Three belt drives in a small robot are tensioned by pulling the idler's fork with a screw. The fixed piece that this screw pulls against is wanted: 3,600 a year.

Datum: the idler's axis in the belt's middle plane. x points away from the motor, z away from the mounting wall. Dimensions in mm.

- The wall is at z = -13 and 6 thick, with M4 threads at x 33, y ±7.
- The fork ends at x = 20, with an M4 thread on the x axis, 6 deep. The tension screw is M4 x 25, its head on the far side of this piece.
- A 2.2 thick lock nut on that screw must fit between fork and piece.
- A carriage passes at z = 14.
- Nothing may reach beyond x = 45, screw head included.
- Belt pull: 250 N toward the motor.

This is a small block with straight holes, so it is sawn from 6061-T6 flat bar and drilled from two sides.

It lies between x = 27 and 39 mm. The 7 mm gap to the fork holds the lock nut and leaves room to adjust. Of the 25 mm tension screw, 12 mm pass through the block and 7 mm cross the gap, so 6 mm reach the fork's thread.

The block is 25 mm wide and 26 mm high, 1 mm below the carriage's path. Its two M4 fixing screws must not stand out there, so their heads sit in counterbores 7 mm deep.

The belt pulls 13 mm above the wall and tips the block about its front edge, 6 mm from the screws. That loads each by 250 x 13 / 6 / 2 = 270 N, which an M4 carries easily. Between the tension hole and each fixing hole 2.5 mm of metal remain.

The part in CadQuery (millimetres):

```python
"""Jack anchor."""

import cadquery as cq

CLEAR = {3: 3.4, 4: 4.5, 5: 5.5, 6: 6.6, 8: 9}
COUNTERBORE = {3: 6.2, 4: 7.6, 5: 9.2}
TO_WEB = 13
ANCHOR_X, ANCHOR_W, ANCHOR_Y, ANCHOR_SINK = (27, 39), 25, (-7, 7), 7

anchor = (
    cq.Workplane("XY", origin=(sum(ANCHOR_X) / 2, 0, 0))
    .box(ANCHOR_X[1] - ANCHOR_X[0], ANCHOR_W, 2 * TO_WEB)
    .faces(">X")
    .workplane(centerOption="CenterOfMass")
    .hole(CLEAR[4])
    .faces(">Z")
    .workplane(centerOption="CenterOfMass")
    .pushPoints([(0, y) for y in ANCHOR_Y])
    .cboreHole(CLEAR[4], COUNTERBORE[4], ANCHOR_SINK)
)

result = anchor
```
